Please design the piece that holds a walker wheel's two bearings to its bracket. The datum is the bracket's outer face, on the axle line, counting outward.

The bracket has a round seat, 50 mm across and 1.5 deep, and four M5 threads on a radius of 31 mm. Inside the seat, four M4 screw heads on a 35 mm circle stand up to 2.5 mm above the datum.

The shaft places two sealed ball bearings, 20 by 32 by 7, at 7 to 14 mm and 33 to 40 mm. Their inner rings, 23.5 mm across, turn with it. A hub boss of 28 mm turns from 44 mm outward. From 17 mm outward the turning wheel leaves a 60 mm bore round you.

The floor can push up with 0.8 kN at 71 mm, which loads the outer bearing with 1.9 kN and the inner with 1.1 kN. Indoor dust only. Fifteen a year.

Both bearings must line up, so their 32 mm bore is turned in one chucking together with the spigot and flange face. That suits a single bar-turned piece of 6061-T6.

The bearings go in from the bracket side against a 2 mm lip at the far end. The lip's 29 mm opening touches only the outer ring. A circlip groove, 33.7 mm across and just before 7 mm, closes the stack. It takes an inverted circlip, as the lugs of a plain one reach in to about 23 mm and would rub on the turning inner ring.

The nose is 42 mm outside, so it passes well inside the wheel's 60 mm bore and ends at 42 mm, 2 mm short of the hub's boss. At the groove, 0.8 kN on a 65 mm lever gives 52 N m and about 12 MPa. The weakest ring is where the nose meets the flange: between the corner of the screw heads' recess and the outer 3 mm fillet stand only 2.7 mm of metal, at a radius of about 22 mm. There the lever is 67 mm and the moment 54 N m, which pulls with up to 54 000 / (π × 22²) = 36 N per mm of the ring. Taken as a strip held at both ends over the 9 mm to the screw circle, that bends it with 36 × 9 / 2 = 160 N mm per mm, or roughly 130 MPa. This is about half the 276 MPa at which 6061-T6 yields, so it holds, but the recess must not be cut deeper or the fillet smaller.

A 44 mm recess, 3 mm deep from the flange face, clears the gearhead's screw heads by 0.5 mm. The spigot reaches 1.3 mm into the 1.5 mm seat, so the 74 mm flange beds on the bracket and not on the seat's floor.

The part in build123d (millimetres):

```python
"""Bearing housing."""

from math import cos, radians, sin
from build123d import *

CLEAR = {2.5: 2.9, 3: 3.4, 4: 4.5, 5: 5.5, 6: 6.6}
EDGE = 0.5  # lead-in chamfers and broken edges
RING_RO = 420
WHEEL_R = 474
HUB_IN = 14
BEARING_D = 32
BEARING_W = 7
SPIGOT_D, SPIGOT_H = 50, 1.5
FLANGE_D, FLANGE_T, FLANGE_BOLT_R = 74, 5, 31
NOSE_D, NOSE_LIP_D, NOSE_LIP_T = 42, 29, 2
HEAD_ROOM_D, HEAD_ROOM_Z = 44, 3
CLIP_D = 33.7
CLIP_W = 1.3
BEARING_Z = (7, WHEEL_R - HUB_IN - BEARING_W - RING_RO)
NOSE_L = BEARING_Z[1] + BEARING_W + NOSE_LIP_T
HANGING = (Align.CENTER, Align.CENTER, Align.MAX)


def turned(*corners):
    """Half section through (r, z) corners. A third number rounds that corner, or chamfers it if negative."""
    with BuildSketch() as half:
        with BuildLine():
            Polyline(*[c[:2] for c in corners], close=True)
        make_face()
        for r, z, size in (c for c in corners if len(c) == 3):
            corner = half.vertices().sort_by_distance((r, z, 0))[0]
            fillet(corner, size) if size > 0 else chamfer(corner, -size)
    return Plane.XZ * half.sketch


def housing_section():
    back, spigot, seat, lip = 0.2 - SPIGOT_H, (SPIGOT_D - 0.04) / 2, BEARING_D / 2, NOSE_L - NOSE_LIP_T
    return turned((HEAD_ROOM_D / 2, back), (spigot, back, -0.3), (spigot, 0), (FLANGE_D / 2, 0, -EDGE), (FLANGE_D / 2, FLANGE_T, -EDGE), (NOSE_D / 2, FLANGE_T, 3),
                  (NOSE_D / 2, NOSE_L, -1), (NOSE_LIP_D / 2, NOSE_L), (NOSE_LIP_D / 2, lip), (seat, lip), (seat, HEAD_ROOM_Z, -EDGE), (HEAD_ROOM_D / 2, HEAD_ROOM_Z, 1))


def on_circle(r, count=4, start=45):
    return [(r * cos(radians(start + k * 360 / count)), r * sin(radians(start + k * 360 / count))) for k in range(count)]


with BuildPart() as housing:
    revolve(housing_section(), Axis.Z)
    with Locations((0, 0, BEARING_Z[0])):
        Cylinder(CLIP_D / 2, CLIP_W, align=HANGING, mode=Mode.SUBTRACT)
    with Locations(*on_circle(FLANGE_BOLT_R, start=0)):
        Hole(CLEAR[5] / 2)

result = housing.part
```
